- Encloses a glass lifter's batteries and controls; rain showers; 60 a year.
- Datum: middle of the back; u toward the glass, v up, w outward (mm).
- Side plate: M8 bolts at u ±125, v ±180, which also carry the equipment plate; one more at (-125, 0).
- Door: 312 x 425, 31 deep, 1.5 thick, closing 3 off the rim. Contents reach w = 176.
- Operator's wall: control unit in a 78 x 100 opening (w x v) at v 77.5, w 74.3, with M4 at ±36, ±57; 22 mm lamp at v -18.5.
- Glass-side wall: M40 vents at (v, w) (-162.5, 79.3), (177.5, 36.3); inlet 22 x 30 (w x v) at (117.5, 94.3), M4 71 above and below.
- Floor: M20 glands at (u, w) (-97, 44.3), (-132, 44.3), (-97, 79.3), (-132, 79.3), (-132, 114.3); 22 mm sounder at (-96, 115.3).
- Roof: 22 mm aerial at (28, 79.3).
- Welded on before coating: two 52 mm hinge halves outside the operator's wall at v ±117, w 128 to 143; latch keeper inside the glass-side wall at v 0, w 133.

The heavy batteries hang on the bolts, so the cabinet is a weatherproof skin that bears only the door and light units. Sheet of 1.52 mm DC01 folds cleanly and takes powder coating.

It is one tray, folded from a single blank, so every opening is cut by laser while the sheet is flat. The back has no seam. The operator's and glass-side walls run the full height and cover the edges of roof and floor, which leaves four short corner seams to weld. The folds also stop 4.1 mm short of each corner of the back, and of the reliefs that this leaves, the upper two would let rain in. So the weld of each seam runs on into its relief and fills it, and is ground flush before coating, as the back lies against the side plate.

The outline of 312 x 425 mm matches the door. A depth of 145 mm, with the 3 mm gap and the door's own depth, gives 177.5 mm inside, enough for contents that reach 176 mm. The rim is left plain, for a push-on or glued seal.

Water that still gets in leaves through a 4 mm hole in the floor, near the glass-side wall and away from the cable glands.

The model, in build123d:

```python
"""Control cabinet."""

from build123d import *

SHEET = 1.52
PLATE_5 = 4.76
TUBE = 50.8
CLEAR = {3: 3.4, 4: 4.5, 5: 5.5, 6: 6.6, 8: 9, 10: 11, 12: 13.5}
PANEL_HOLE, GLAND_HOLE = 22.5, 20.5  # IEC 60947-5-1 panel devices, M20 glands
UPRIGHT_X = 103
MAST_OUT = UPRIGHT_X + TUBE / 2
SPACER = 12.5
SIDE_X = MAST_OUT + SPACER
CABINET_X = SIDE_X + PLATE_5
CABINET_Y, CABINET_Z = -228, 462.5
CABINET_WIDE, CABINET_HIGH, CABINET_DEEP = 312, 425, 145
CABINET_BOLT_U = 125
CABINET_BOLTS = [(u, v) for u in (-CABINET_BOLT_U, CABINET_BOLT_U) for v in (-180, 180)]
BEND_R = 1.6
SEAM = 0.4
CONTROL_X, CONTROL_Z, LAMP_Z = 220, 540, 444
CONTROL_WINDOW = (78, 100)
CONTROL_SCREWS = [(u, v) for u in (-36, 36) for v in (-57, 57)]
RIGHT_GLANDS = [(190, -325), (190, -360), (225, -325), (225, -360), (260, -360)]
SOUNDER_AT = (261, -324)
VENT, VENTS = 40, [(225, 300), (182, 640)]  # rainproof vents in the glass-side wall, for the batteries
DRAIN, DRAIN_AT, AERIAL_AT = 4, (270, -90), (225, -200)
FOOT_REACH = 6
CHARGER = (64, 130, 42)
CHARGER_X, CHARGER_Z, INLET = 240, 580, (22, 30)
X = Vector(1, 0, 0)
Y = Vector(0, 1, 0)
Z = Vector(0, 0, 1)
CUT = Mode.SUBTRACT
ON_FACE = (Align.CENTER, Align.CENTER, Align.MIN)


def at(point, z_dir=Z, x_dir=None):
    return Location(Plane(origin=point, x_dir=x_dir, z_dir=z_dir))


def outline(*corners):
    """A polygon; a third number rounds that corner."""
    with BuildSketch() as sketch:
        Polygon(*[corner[:2] for corner in corners], align=None)
        for x, y, radius in (corner for corner in corners if len(corner) == 3):
            fillet(sketch.vertices().sort_by_distance((x, y, 0))[0], radius)
    return sketch.sketch


def rectangle(wide, high, radius=0, centre=(0, 0)):
    rounding = (radius,) if radius else ()
    return outline(*[(centre[0] + u * wide / 2, centre[1] + v * high / 2, *rounding) for u, v in ((-1, -1), (1, -1), (1, 1), (-1, 1))])


def bent(path, thickness, radius):
    """The section of a folded sheet; path is its outer side and turns left."""
    points = [Vector(p) for p in path]
    normals = [Z.cross((b - a).normalized()) for a, b in zip(points, points[1:])]
    mitres = [normals[0], *[(a + b) / (1 + a.dot(b)) for a, b in zip(normals, normals[1:])], normals[-1]]
    side = lambda line, r: [(p.X, p.Y, r) if 0 < k < len(line) - 1 else (p.X, p.Y) for k, p in enumerate(line)]
    return outline(*side(points, radius + thickness), *side([p + m * thickness for p, m in zip(points, mitres)], radius)[::-1])


def prism(sketch, start, end, plane=Plane.XY, mode=Mode.ADD):
    extrude(plane.offset(start) * sketch, amount=end - start, dir=plane.z_dir, mode=mode)


def rod(diameter, start, end, mode=Mode.ADD):
    way = Vector(end) - Vector(start)
    with Locations(at(start, way)):
        Cylinder(diameter / 2, way.length, align=ON_FACE, mode=mode)


def disc(diameter, start, end, points=((0, 0),), mode=Mode.ADD):
    with Locations(*[(x, y, start) for x, y in points]):
        Cylinder(diameter / 2, end - start, align=ON_FACE, mode=mode)


def holes(diameter, thickness, points=((0, 0),)):
    disc(diameter, 0, thickness, points, CUT)


def block(xs, ys, zs, radius=0, mode=Mode.ADD):
    prism(rectangle(abs(xs[1] - xs[0]), abs(ys[1] - ys[0]), radius, (sum(xs) / 2, sum(ys) / 2)), *sorted(zs), mode=mode)


def cabinet_box(hand):
    """A tray folded from one blank; front and rear walls run the full height and cover the others' edges."""
    u, v, corner = CABINET_WIDE / 2, CABINET_HIGH / 2, SHEET + BEND_R
    prism(bent([(-u, CABINET_DEEP), (-u, 0), (u, 0), (u, CABINET_DEEP)], SHEET, BEND_R), corner + 1 - v, v - corner - 1, Plane.XZ)
    prism(bent([(-v, CABINET_DEEP), (-v, 0), (v, 0), (v, CABINET_DEEP)], SHEET, BEND_R), corner + 1 - u, u - corner - 1, Plane.YZ)
    for side in (-1, 1):
        block((side * u, side * (u - SHEET)), (-v, v), (corner + 1, CABINET_DEEP))
        block((SHEET + SEAM - u, u - SHEET - SEAM), (side * v, side * (v - SHEET)), (corner + 1, CABINET_DEEP))
    with Locations(*[(x, y, corner) for x in (corner - u, u - corner) for y in (corner - v, v - corner)]):
        Sphere(corner - 0.1)  # the weld that fills each bend relief, drawn as a ball; leave it out to unfold the blank
    holes(CLEAR[8], SHEET, [*CABINET_BOLTS, (-hand * CABINET_BOLT_U, 0)])
    for x, z in VENTS:
        front_hole(-hand, VENT + 0.5, x, z)
    floor_hole(hand, DRAIN, *DRAIN_AT)


def front_hole(side, diameter, x, z):
    spot = Vector(-side * CABINET_WIDE / 2, z - CABINET_Z, abs(x) - CABINET_X)
    rod(diameter, spot - X * 3, spot + X * 3, CUT)


def floor_hole(side, diameter, x, y, level=-CABINET_HIGH / 2):
    spot = Vector(side * (y - CABINET_Y), level, abs(x) - CABINET_X)
    rod(diameter, spot - Y * 3, spot + Y * 3, CUT)


def feet(size, middle=(0, 0)):
    """The two screw holes of a cased unit."""
    return [(middle[0], middle[1] + side * (size[1] / 2 + FOOT_REACH)) for side in (-1, 1)]


rear = CABINET_WIDE / 2
with BuildPart() as part:
    cabinet_box(1)
    prism(rectangle(*CONTROL_WINDOW[::-1], 3, (CONTROL_Z - CABINET_Z, CONTROL_X - CABINET_X)), -rear, SHEET - rear, Plane.YZ, CUT)
    for u, v in CONTROL_SCREWS:
        front_hole(1, CLEAR[4], CONTROL_X + u, CONTROL_Z + v)
    front_hole(1, PANEL_HOLE, CONTROL_X, LAMP_Z)
    for spot in RIGHT_GLANDS:
        floor_hole(1, GLAND_HOLE, *spot)
    floor_hole(1, PANEL_HOLE, *SOUNDER_AT)
    floor_hole(1, PANEL_HOLE, *AERIAL_AT, level=CABINET_HIGH / 2)
    inlet = (CHARGER_Z - CABINET_Z, CHARGER_X - CABINET_X)  # the charger's mains inlet and screws
    prism(rectangle(INLET[1] + 1, INLET[0] + 1, 2, inlet), rear - SHEET, rear, Plane.YZ, CUT)
    for _, v in feet(CHARGER):
        rod(CLEAR[4], (rear - 3, inlet[0] + v, inlet[1]), (rear, inlet[0] + v, inlet[1]), CUT)

result = part.part
```
